Glass slides lie on this microscope plate, which moves fore and aft and carries a cross bar. x is right, y back from the optical axis, z up from the bench.

- Top: z = 149, wiped with 70% ethanol.
- Zinc bed below: dovetail 84 mm wide at z = 139, narrowing downward, 76° flanks. Travel is 20 mm forward, 1 back.
- Cross bar: dovetail along x, centred on y = 39, 16.4 mm wide at z = 144.3, narrowing upward, 76° flanks. Its rack hangs to z = 141.3, y = 33 to 40.
- Play in both guides must be adjustable, without scraping.
- Control post: 10 mm, at x = 55, y = 29.5; its pinion reaches z = 144.
- Condenser: 24 mm across at z = 139, 16.5 at 145.4, top at 148.8. Seen from the plate, it stands between y = -1 and 20.
- Arm at y = 58; in it the focus slide, its face at y = 57.8, up to z = 147. Vernier post at x = 63.
- Stops: 3 mm pins run in 4 mm slots, in the bed at x = -28 and in the bar's underside at y = 43.8. The bar travels 19 mm left, 51 right.
- Control cover: held from below by two M3 screws, at x = 58.5, y = 14 and 51.7.
- A hand presses 10 N on any edge.
- 20,000 a year.

The plate is 125 x 110 mm and 17 mm high, because two crossed guides lie one above the other in it. It is die-cast in A380, hollowed from below, mostly to a 3 mm top, with outer walls from 2.2 mm at the foot of the rear to 3.7 mm at the top of the sides, and about 6 mm in front of the side pockets. Both guides are milled, since cast faces have draft.

Each groove is 2.1 mm wider than its dovetail on one side. A brass gib goes there, pushed by three M2.5 set screws, so play is taken up with a key instead of a scraper.

The opening for light is 36 mm wide and ends at y = 29. With the plate fully forward, the raised condenser reaches 20 + 12 = 32 mm. A conical relief, 25.2 mm across at z = 139, lets it in.

The post's 10 mm bore is blind and breaks into the rack's channel, where pinion and rack meet. Two reamed holes take 3 mm pins that limit the travels. Scales are engraved on the top.

The rear edge at y = 56 still clears the arm by 1 mm, and the focus slide by 0.8 mm, when the plate is fully back.

CAD program (CadQuery, mm):

```python
"""Stage plate."""

from math import radians, tan
import cadquery as cq

X, Y, Z = cq.Vector(1, 0, 0), cq.Vector(0, 1, 0), cq.Vector(0, 0, 1)
PITCH = {2: 0.4, 2.5: 0.45, 3: 0.5, 4: 0.7, 5: 0.8, 20: 0.75, 25: 0.75}
STOCK = 0.5
GIB_T = 2
GIB_SCREW = (2.5, 6)
FILM = 0.005
STAGE_W, STAGE_FRONT, STAGE_REAR, STAGE_Z, STAGE_TOP = 62.5, -54, 56, 132, 149
BED_Z = 131.5
BAR_TOP = 149.3
Y_TRAVEL = (-20, 1)
FLANK = 76
Y_WIDE, X_WIDE = 139, 144.3
# Dovetails: middle, half width at the level "wide", wide, narrow, side where the gib lies
Y_WAY, X_WAY = (0, 42, Y_WIDE, BED_Z, -1), (39, 8.2, X_WIDE, BAR_TOP, 1)
# Gibs: way, plane, wall, screws; screws lie along the plane's normal; their threads begin at wall
Y_GIB = (Y_WAY, cq.Plane.named("XZ"), -48.7, (-40, 0, 40))
X_GIB = (X_WAY, cq.Plane.named("YZ"), STAGE_REAR, (-50, 0, 50))
NOSE_RELIEF = (25.2, 30)  # a cone under the stage clears the raised condenser: diameter, angle
CHANNEL = (32.5, 40.5, 140.8)  # the X rack runs here: y, y, floor
POST = (55, 29.5)
X_PIN, Y_PIN = (50, 43.8), (-28, 0)
TICK = 0.15  # depth of the engraving
X_SCALE, Y_SCALE = ((-20, 48.8), X, 80), ((58, -51), Y, 31)  # first tick, step, number
TICK_L = 3.5
POST_BORE_TOP = 144.6


def half_width(way, level):
    middle, half, wide, narrow, side = way
    return half - abs(level - wide) / tan(radians(FLANK))


def gib_holes(gib, start, *sizes):
    """Holes that point at a gib's back."""
    (middle, half, wide, narrow, side), plane, wall, screws = gib
    level = (wide + narrow) / 2
    return [(plane.toWorldCoords((start, level, along)), plane.xDir * -side, *sizes) for along in screws]


def gib_back(way):
    middle, half, wide, narrow, side = way
    return middle + side * (half_width(way, (wide + narrow) / 2) + FILM + GIB_T)


def gib_taps(gib):
    way, plane, wall, screws = gib
    return gib_holes(gib, wall, GIB_SCREW[0], round(abs(wall - gib_back(way)) + 1.5), "tap")


# Holes: at, way, diameter, depth, kind ("tap" or "ream")
COVER_TAPS = [((58.5, y, STAGE_Z), Z, 3, 6, "tap") for y in (14, 51.7)]
STAGE_HOLES = [*COVER_TAPS, ((*X_PIN, STAGE_Z), Z, 2.98, 14, "ream"), ((*Y_PIN, 140), Z, 2.98, 6, "ream"),
               *gib_holes(Y_GIB, -STAGE_W, 3, 5), *gib_taps(Y_GIB), *gib_taps(X_GIB)]


def block(u0, u1, v0, v1, start, end, r=0, draft=0):
    """A block with rounded corners, from start to end; it narrows by draft."""
    sketch = cq.Sketch().rect(u1 - u0, v1 - v0)
    if r:
        sketch = sketch.vertices().fillet(r)
    middle = ((u0 + u1) / 2, (v0 + v1) / 2, start)
    return cq.Workplane("XY", origin=middle).placeSketch(sketch).extrude(end - start, taper=draft)


def pocket(u0, u1, v0, v1, start, end, r=3, draft=3):
    """A cored pocket with a rounded floor."""
    return block(u0, u1, v0, v1, start, end, r, draft).faces(">Z").edges().fillet(1)


def revolved(points):
    return cq.Workplane("XZ").polyline(points).close().revolve(360, (0, 0, 0), (0, 1, 0))


def rod(d, start, end, at=(0, 0), draft=0):
    """A cylinder along z, or a cone that narrows from start by draft."""
    end_r = d / 2 - abs(end - start) * tan(radians(draft))
    return revolved([(0, start), (d / 2, start), (end_r, end), (0, end)]).translate((*at, 0))


def drill(at, way, d, depth, kind=""):
    """The cutter for a hole."""
    pitch = PITCH[d] if kind == "tap" else 0
    r, deep = (d - pitch) / 2, depth + 2 * pitch
    points = [(0, d / 5), (d / 2, d / 5), (d / 2, -depth), (r, -depth), (r, -deep), (0, -deep - 0.6 * r)]
    place = cq.Location(cq.Plane(at, normal=way * -1))
    return cq.Workplane(obj=revolved(list(dict.fromkeys(points))).val().moved(place))


def dovetail(way):
    """Corners (across, level) of a dovetail's groove, which has room for the gib."""
    middle, half, wide, narrow, side = way
    room = lambda s: FILM + (GIB_T + 0.1) * (s == side)
    return [(middle + s * (half_width(way, level) + room(s)), level) for s, level in ((-1, wide), (1, wide), (1, narrow), (-1, narrow))]


def scale(first, step, count, top=STAGE_TOP):
    """The ticks of an engraved scale."""
    plane = cq.Plane((*first, top), Z, Y if step.x else X)
    tick = cq.Workplane(plane).polyline([(-TICK, 0), (TICK, -2 * TICK), (TICK, 2 * TICK)]).close().extrude(TICK_L)
    return cq.Compound.makeCompound([tick.translate(step * k).val() for k in range(count)])


def stage_casting():
    top = STAGE_TOP + STOCK
    rooms = pocket(-38.5, 38.5, STAGE_FRONT + 3, 28, STAGE_Z, STAGE_TOP - 3, 2)
    rooms = rooms.union(pocket(-58, 58, 49, STAGE_REAR - 2.5, STAGE_Z, 142, 2))
    for xs in ((-59.5, -45.8), (44.5, 59.5)):
        for front, rear, z in ((-48, 28, STAGE_TOP - 3), (31, 53, 138.5)):
            rooms = rooms.union(pocket(*xs, front, rear, STAGE_Z, z, 2))
    way, plane, wall, screws = Y_GIB
    for y in screws:
        rooms = rooms.cut(rod(5, STAGE_Z, top, (wall + 2.5, y), -1.5))
    for d, at in ((15.5, POST), (7, X_PIN), *[(5.6, tap[0]) for tap in COVER_TAPS]):
        rooms = rooms.cut(rod(d, STAGE_Z, top, at[:2], -2))
    rooms = rooms.cut(block(-21.5, 21.5, -40.5, 32, STAGE_TOP, 141, 21, 3)).cut(rod(8, 140, top, Y_PIN, -3))

    outline = (
        cq.Sketch()
        .rect(2 * STAGE_W, STAGE_REAR - STAGE_FRONT)
        .vertices("<Y").fillet(10)
        .reset()
        .vertices(">Y").fillet(2)
    )
    return (
        cq.Workplane("XY", origin=(0, (STAGE_FRONT + STAGE_REAR) / 2, top))
        .placeSketch(outline)
        .extrude(STAGE_Z - top, taper=1)
        .cut(block(-39.8, 39.8, -70, 70, STAGE_Z, Y_WIDE - STOCK, draft=3))
        .cut(rooms)
        .cut(rod(9, STAGE_Z, POST_BORE_TOP - 2, POST, 3))
        # The condenser's slot and the cross guide, as cast.
        .cut(block(-18, 18, -37, 29, top, STAGE_Z, 17.9, 2))
        .cut(block(-70, 70, CHANNEL[0] + 0.1, 45.4, top, X_WIDE + STOCK, draft=3))
    )


part = (
    stage_casting()
    .cut(block(-70, 70, -70, 70, STAGE_TOP, STAGE_TOP + 2 * STOCK))
    .cut(cq.Workplane("XZ").polyline(dovetail(Y_WAY)).close().extrude(60, both=True))
    .cut(cq.Workplane("YZ").polyline(dovetail(X_WAY)).close().extrude(70, both=True))
    .cut(block(-70, 70, *CHANNEL, STAGE_TOP))
    .cut(rod(10, STAGE_Z, POST_BORE_TOP, POST))
    .cut(rod(NOSE_RELIEF[0], Y_WIDE, STAGE_TOP, (0, -Y_TRAVEL[0]), NOSE_RELIEF[1]))
    .cut(scale(*X_SCALE))
    .cut(scale(*Y_SCALE))
)
for hole in STAGE_HOLES:
    part = part.cut(drill(*hole))

result = part
```
